- Keeps a battery's foot in its place on the floor of a small vehicle's hull, and anchors the rods that hold the battery down.
- Battery: 229 × 138 mm at the foot, with upright corners rounded to 6 mm, 210 mm high, 17.5 kg. It is lifted in and out from above.
- Two upright M6 rods stand 128 mm either side of the battery's middle, on its long centre line. A bar across the battery's top joins them.
- Floor: 3 mm mild steel sheet, with no access from below.
- Other units leave 81 mm of floor on either side of the middle, across the battery's short side.
- Kerbs jolt the battery with up to 3 g, about 515 N in any direction.
- Needed: 40 a year.

A low frame round the battery's foot does both jobs: its edge stops sliding, and its ends hold the rods.

It is laser-cut from 6 mm S235 and welded to the floor, because the floor can't be bolted from below. The opening is 230 × 139 mm, so the battery drops in with 0.5 mm a side. The 6 mm edge catches its foot, while the rods and the top bar stop it from climbing out.

The outside is 276 × 156 mm. The long sides are only 8.5 mm wide, which keeps the frame 78 mm from the middle, inside the 81 mm allowed. The ends are 23 mm wide, because they carry the tapped M6 holes. The 5.5 mm of thread that a rod fills, nearly one diameter, takes each rod's share of 515 N easily. The weld and the powder coat come with the hull.

The part in OpenSCAD (millimetres):

```openscad
// Battery tray.

$fn = 96;

BATTERY = [229, 138, 210];
TIE_X = 128;
TRAY_T = 6;

module oblong(width, height, radius) {
    offset(r = radius)
        square([width - 2 * radius, height - 2 * radius], center = true);
}

module tray() {
    linear_extrude(height = TRAY_T)
        difference() {
            oblong(2 * TIE_X + 20, BATTERY[1] + 18, 6);
            oblong(BATTERY[0] + 1, BATTERY[1] + 1, 4);
            for (x = [-TIE_X, TIE_X])
                translate([x, 0])
                    circle(d = 6);
        }
}

tray();
```
